An action camera of 70 to 120 g rides above a racing quadcopter on a small plate, and four of these mounts keep rotor vibration out of its picture. Each joins two plates, both 1.5 mm thick and 3.5 mm apart: the lower has a 7 mm hole, the upper a 6 mm hole on the same axis. In a hover the rotors shake the frame at about 175 Hz, and no more than a quarter of that may reach the camera.

Full thrust presses 1.8 N down on each mount, and the plates must not meet. Four screw heads stand 1.65 mm high on the lower plate, under the upper one, and it must not touch them either. Staff take the upper plate off often, by hand and without tools. Use is outdoors from 0 to 35 °C, and 4,000 are needed a year.

To pass a quarter or less at 175 Hz, the camera's own frequency must lie below about 78 Hz. A solid rubber plug this short would be too stiff, so the damper is a hollow ball of 40 Shore A silicone, 9.8 mm across with a 0.7 mm wall. I estimate 2 N/mm, to be tested. Four then hold 120 g at 41 Hz and 70 g at about 54 Hz. The screw heads leave 1.85 mm of the 3.5 mm gap free. Under 1.8 N each damper sinks 0.9 mm, so 0.95 mm remains.

Above and below the ball a neck fills the plate's hole, and a soft lip, 9.4 mm across and 1.5 mm thick, buttons through by hand.

It is pressed in a mould round a core pin. The ball's inside is 8.4 mm wide and has to strip off that pin, so the lower neck is opened to 5.6 mm and the silicone stretches by half. The upper neck keeps a 3 mm bore and a thicker wall.

CAD program (OpenSCAD, mm):

```openscad
// Damper.

$fn = 96;

PLATE_T = 1.5;
DAMPER_D = 9.4;
DAMPER_NECK = 6;
DAMPER_BORE = 3;
DAMPER_LIP = 1.5;
DAMPER_GAP = 3.5;
DAMPER_BULB = 9.8;
DAMPER_WALL = 0.7;
DAMPER_FOOT = 7;  // the lower neck is wide, so that the bulb strips off its core
DAMPER_SHOULDER = 0.5;
LIP_FILLET = 0.6;

eps = 0.01;
arc_steps = 32;

bulb = DAMPER_GAP / 2;
neck = bulb + PLATE_T;
lip = neck + DAMPER_LIP;

// Centre of the circle through three points.
function arc_centre(a, b, c) =
    let (d = 2 * (a.x * (b.y - c.y) + b.x * (c.y - a.y) + c.x * (a.y - b.y)))
    [(a * a * (b.y - c.y) + b * b * (c.y - a.y) + c * c * (a.y - b.y)) / d,
     (a * a * (c.x - b.x) + b * b * (a.x - c.x) + c * c * (b.x - a.x)) / d];

// Points of the arc that bulges to +x, from a at the bottom through b to c at the top.
function bulge(a, b, c) =
    let (
        m = arc_centre(a, b, c),
        r = norm(a - m),
        from = atan2(a.y - m.y, a.x - m.x),
        to = atan2(c.y - m.y, c.x - m.x)
    )
    [for (i = [0 : arc_steps])
        let (t = from + (to - from) * i / arc_steps)
        m + r * [cos(t), sin(t)]];

// Neck of diameter d and its rounded lip, from the bulb to the axis; s is the side.
function end_points(d, s) = [
    [d / 2, s * bulb],
    [d / 2, s * neck],
    [DAMPER_D / 2, s * neck],
    for (i = [0 : 24])
        let (t = 90 * i / 24)
        [DAMPER_D / 2 - LIP_FILLET + LIP_FILLET * cos(t),
         s * (lip - LIP_FILLET + LIP_FILLET * sin(t))],
    [0, s * lip]
];

function reversed(points) = [for (i = [len(points) - 1 : -1 : 0]) points[i]];

// The room inside a damper.
module damper_core() {
    inner = bulb - DAMPER_WALL;
    foot = DAMPER_FOOT / 2 + DAMPER_SHOULDER - 0.3;
    top = DAMPER_NECK / 2 + DAMPER_SHOULDER - 0.1;
    mouth = DAMPER_FOOT / 2 - DAMPER_WALL;
    polygon(concat(
        [
            [DAMPER_BORE / 2, inner],
            [DAMPER_BORE / 2, lip + eps],
            [-eps, lip + eps],
            [-eps, -lip - eps],
            [mouth, -lip - eps],
            [mouth, -inner]
        ],
        bulge([foot, -inner], [DAMPER_BULB / 2 - DAMPER_WALL, 0], [top, inner])
    ));
}

module damper_body() {
    polygon(concat(
        end_points(DAMPER_NECK, 1),
        reversed(end_points(DAMPER_FOOT, -1)),
        bulge([DAMPER_FOOT / 2 + DAMPER_SHOULDER, -bulb],
              [DAMPER_BULB / 2, 0],
              [DAMPER_NECK / 2 + DAMPER_SHOULDER, bulb])
    ));
}

rotate_extrude()
    difference() {
        damper_body();
        damper_core();
    }
```
